A drone's motor is carried between two level plates, and the arm's tube runs through the 40 mm between them. This part holds the tube there and fixes its rotation.
- Tube: 30 mm outside, 0.6 mm wall, axis midway between the plates. A 4.1 mm hole in its top, at this part's middle, is there for an M4 screw tip.
- Upper plate: 2 mm thick, with a 4.5 mm hole over the tube's axis.
- Both plates have 3.4 mm holes 18.5 mm to either side of the axis.
- It shares 132 N of lift with a second clamp, and must keep the motor upright if the guard is knocked.
- It must not crush the tube, and must slide on during assembly.
- 120 a year, as light as is practical.

Friction alone could let the motor creep round the tube after a knock, so this clamp carries a positive key as well. It is milled from 6061 bar, 43 x 40 x 8 mm.

Two posts, each 5.7 mm wide, space the plates and take the M3 bolts. Between them a 2 mm ring seats the tube in a 30.15 mm bore. A 1.5 mm slit lets the bolt on that side close the ring, at a limited torque for the thin wall.

Above the ring I leave a boss 9 mm wide, up to the plate, and tap it M4. It gives about 5 mm of thread. An M4 x 8 screw through the 2 mm plate ends 14 mm from the axis, just through the tube's wall. The 8 mm thickness leaves 2 mm of metal each side of the thread. The rest between the posts is cut away to save mass.

CAD program (CadQuery, mm):

```python
"""Mount clamp. A tube clamp with a thread for the screw that keys the motor mount to its tube."""

import cadquery as cq

SIDES = (-1, 1)
M3_CLEAR = 3.4
LEAD_IN = 0.5
TUBE_D = 30
CLAMP_PLAY = 0.15  # in each slit bore, until its screws are tightened
GAP = 40  # between each pair of plates
CLAMP_W = 43
CLAMP_BOLT = 18.5
CLAMP_SLIT = 1.5
CLAMP_RING, CLAMP_SPAN, CLAMP_BLEND = 2, 31.6, 3.3  # each tube's seat is a ring between two bolt posts, that far apart
MOUNT_CLAMP_T = 8
KEY_BOSS_W = 9


def hollows(tube_d, span, thickness, ring=CLAMP_RING, boss_w=KEY_BOSS_W):
    """What is cut away between two bolt posts, over and under the ring that seats the tube; a boss stays on top."""
    ring_r = tube_d / 2 + ring
    seat = cq.Workplane("XY").circle(ring_r).extrude(thickness, both=True)
    boss = cq.Workplane("XY").box(boss_w, 2 * tube_d, 2 * thickness).translate((0, tube_d, 0))
    return (
        cq.Workplane("XY")
        .box(span, 2 * tube_d, thickness)
        .cut(seat)
        .cut(boss)
        .edges("|Z")
        .edges(cq.selectors.BoxSelector((-span, -ring_r, -1), (span, ring_r, 1)))
        .fillet(CLAMP_BLEND)
    )


# The tube lies along z, the bolts along y, and those at +x draw the slit shut
slit = cq.Workplane("XY").box(CLAMP_W, CLAMP_SLIT, 2 * MOUNT_CLAMP_T, centered=(False, True, True))
bore_d = TUBE_D + CLAMP_PLAY

result = (
    cq.Workplane("XY")
    .box(CLAMP_W, GAP, MOUNT_CLAMP_T)
    .cut(hollows(TUBE_D, CLAMP_SPAN, MOUNT_CLAMP_T))
    .cut(slit)
    # the bore, with its lead-in chamfer
    .faces(">Z")
    .workplane(origin=(0, 0, 0))
    .cskHole(bore_d, bore_d + 2 * LEAD_IN, 90)
    # bolt holes
    .copyWorkplane(cq.Workplane("XZ"))
    .pushPoints([(side * CLAMP_BOLT, 0) for side in SIDES])
    .circle(M3_CLEAR / 2)
    .extrude(GAP, combine="cut", both=True)
    .copyWorkplane(cq.Workplane("XZ"))
    .circle(4 / 2)
    .cutBlind(-GAP)  # tapped M4
)
```
